This part closes the back of a generator controller and holds its main board when someone tugs a connector with 75 N. We need 20,000 a year, flame class V-0.

Take x and y from the unit's centre and depth rearward from the board's rear face. The board is 166 x 118 mm and rests in front on four pillars with 2.4 mm pilot holes at (±77, ±53). These take 2.9 x 13 tapping screws with heads 5.5 mm across and 2.4 mm high. The housing's open end is 172 x 124 mm outside, at depth 1, with 2 mm walls and a notch 6.8 wide and 2 deep at x = 25 in the +y wall.

Four terminal headers stand 12 mm off the board: 71.1 x 8.6 at (-36, -49.5) and (36, 49.5), 61 x 8.6 at (41, -49.5) and (-41, 49.5). Their plugs reach in to y = ±44. A mini-B USB socket faces back at (4, -30). Two 3 mm pegs at (±75, 33) end at depth 8.

The tug decides the shape. A flat plate spanning the 154 mm between screws would bow badly, so the middle is a pan of 160 x 84 mm, 8 mm deep, which fits between the plugs and also clears the pegs. A rail 1.2 mm thick at y = ±43.4 mm backs the board beside each row of headers.

The material is PC-ABS V0, 2.2 mm thick, injection moulded in a plain open-and-shut mould, as every opening lies along the pull. The header openings have 0.5 mm of room a side.

Four bosses press the board onto the pillars. The cover's edge stays 0.3 mm short of the housing, so the screws clamp the board and not the walls. Their heads sit in wells 2.8 mm deep. A lip with 0.2 mm of play centres the cover and props the walls.

The header openings look the same after half a turn, but the USB opening does not. A 6 mm lug in the notch prevents that mistake.

The part in FreeCAD (millimetres):

```python
"""Cover. z runs forward from the back of the plugs: the board's rear face is at z = 29, so depth in the brief is 29 - z."""

from math import radians, tan
import FreeCAD as App
import Part
from FreeCAD import Vector

PITCH = 5.08
PLUG_H = 17
HEADER_H, HEADER_FRONT, HEADER_BACK = 12, 4.8, 3.8
ROW_Y, ROW_X = 49, {12: -36, 10: 41}
ROW_TURNS = (0, 180)  # the far row
FLANGE_T = 8.5
BLEND = 1
BODY_W, BODY_L, BODY_R = 173, 125, 5  # the housing's body at its widest, for a door cutout of 174 x 126
DEPTH, REAR_Z, COVER_H, SEAM = 47.5, 24, 3.7, 0.3
WALL = 2
GROOVE_DEPTH = 4.1
DRAFT = 1
BODY_DRAFT = 0.75
PILLAR_GRID = (154, 106)
SCREW_HOLE = 3.2
COVER_T, COVER_EDGE, LIP_T, LIP_PLAY, WELL_D, WELL_DEPTH = 2.2, 2, 1.2, 0.2, 6.2, 2.8
HUMP_W, HUMP_L, HUMP_H, HUMP_R = 160, 84, 8, 6  # stiffens the cover against the pull on a plug
RAIL_W, RAIL_Y = 144, 43.4
LUG_X, LUG_W, LUG_H = 25, 6, 2  # enters a notch in the far wall, so that the cover seats one way round only
USB_AT, USB_OPENING = (4, -30), (12, 10)  # for a mini-B socket
TOP_Z = REAR_Z + DEPTH
FLANGE_Z = TOP_Z - FLANGE_T
GROOVE_Z = FLANGE_Z + GROOVE_DEPTH
SEAM_Z = REAR_Z + COVER_H + SEAM
MAIN_Z = PLUG_H + HEADER_H
SEAM_INSET = (GROOVE_Z - SEAM_Z) * tan(radians(BODY_DRAFT))
PILLARS = [(x * PILLAR_GRID[0] / 2, y * PILLAR_GRID[1] / 2) for x in (-1, 1) for y in (-1, 1)]


def rectangle(width, length, z):
    x, y = width / 2, length / 2
    return Part.makePolygon(
        [Vector(-x, -y, z), Vector(x, -y, z), Vector(x, y, z), Vector(-x, y, z), Vector(-x, -y, z)]
    )


def rounded_rectangle(width, length, radius, z):
    x, y = width / 2 - radius, length / 2 - radius
    corners = [(x, y, 0), (-x, y, 90), (-x, -y, 180), (x, -y, 270)]
    arcs = [
        Part.makeCircle(radius, Vector(cx, cy, z), Vector(0, 0, 1), angle, angle + 90)
        for cx, cy, angle in corners
    ]
    edges = []
    for i, arc in enumerate(arcs):
        following = arcs[(i + 1) % 4]
        edges += [arc, Part.makeLine(arc.Vertexes[-1].Point, following.Vertexes[0].Point)]
    return Part.Wire(edges)


def block(width, length, z, height):
    """A block with sharp corners that narrows from z towards z + height."""
    inset = abs(height) * tan(radians(DRAFT))
    start = rectangle(width, length, z)
    end = rectangle(width - 2 * inset, length - 2 * inset, z + height)
    return Part.makeLoft([start, end], True, True)


def rounded_block(width, length, radius, z, height, draft=DRAFT):
    """A block with rounded corners that narrows from z towards z + height."""
    inset = abs(height) * tan(radians(draft))
    start = rounded_rectangle(width, length, radius, z)
    end = rounded_rectangle(width - 2 * inset, length - 2 * inset, radius - inset, z + height)
    return Part.makeLoft([start, end], True, True)


def body_block(inset, z, height):
    return rounded_block(BODY_W - 2 * inset, BODY_L - 2 * inset, BODY_R - inset, z, height)


def fillet_rear(solid, radius):
    """Rounds the edges of the face with the lowest z."""
    rear = min(solid.Faces, key=lambda face: face.CenterOfMass.z)
    return solid.makeFillet(radius, rear.Edges)


def rear_openings():
    """Terminal and USB openings, and the wells for the screw heads."""
    well_end = WELL_D / 2 - WELL_DEPTH * tan(radians(DRAFT))
    openings = [Part.makeCone(WELL_D / 2, well_end, WELL_DEPTH, Vector(x, y, REAR_Z)) for x, y in PILLARS]
    for ways, x in ROW_X.items():
        terminal = rounded_block(
            (ways + 2) * PITCH + 1, HEADER_FRONT + HEADER_BACK + 1, 0.6, REAR_Z, COVER_T
        ).translated(Vector(x, -ROW_Y + (HEADER_BACK - HEADER_FRONT) / 2, 0))
        for turn in ROW_TURNS:
            openings.append(terminal.rotated(Vector(0, 0, 0), Vector(0, 0, 1), turn))
    usb = rounded_block(*USB_OPENING, 1, REAR_Z - HUMP_H, COVER_T).translated(Vector(*USB_AT, 0))
    return openings + [usb]


def hump(inset):
    """The raised middle of the cover, or with an inset the room inside it."""
    raised = rounded_block(
        HUMP_W - 2 * inset, HUMP_L - 2 * inset, HUMP_R - inset, REAR_Z + inset, -HUMP_H, 2 * DRAFT
    )
    return fillet_rear(raised, COVER_T + BLEND - inset)


cover = fillet_rear(body_block(SEAM_INSET, REAR_Z + COVER_H, -COVER_H), COVER_EDGE)

# The lip centres the cover and props the housing's walls
lip = body_block(SEAM_INSET + WALL + LIP_PLAY, REAR_Z + COVER_H, MAIN_Z - REAR_Z - COVER_H)
lug_l = WALL + 2 * LIP_PLAY
lug = block(LUG_W, lug_l, REAR_Z + COVER_H, LUG_H).translated(
    Vector(LUG_X, BODY_L / 2 - SEAM_INSET - LIP_PLAY - lug_l / 2, 0)
)
room = fillet_rear(
    body_block(SEAM_INSET + WALL + LIP_PLAY + LIP_T, MAIN_Z, REAR_Z + COVER_T - MAIN_Z), BLEND
)
cover = cover.fuse(lip).fuse(lug).cut(room)
cover = cover.fuse(hump(0)).cut(hump(COVER_T))

# Screw bosses, and a rail that backs the board along each row of terminals
boss_h = MAIN_Z - REAR_Z - COVER_T
spread = boss_h * tan(radians(DRAFT))
boss_r = WELL_D / 2 + LIP_T
bosses = [
    Part.makeCone(boss_r + spread, boss_r, boss_h, Vector(x, y, REAR_Z + COVER_T)) for x, y in PILLARS
]
rail = block(RAIL_W + 2 * spread, LIP_T + 2 * spread, REAR_Z + COVER_T, boss_h)
rails = [rail.translated(Vector(0, y, 0)) for y in (-RAIL_Y, RAIL_Y)]
cover = cover.fuse(bosses + rails).cut(rear_openings())
screw_holes = [
    Part.makeCylinder(SCREW_HOLE / 2, MAIN_Z - REAR_Z, Vector(x, y, REAR_Z)) for x, y in PILLARS
]
cover = cover.cut(screw_holes).removeSplitter()

result = cover
Part.show(result)
```
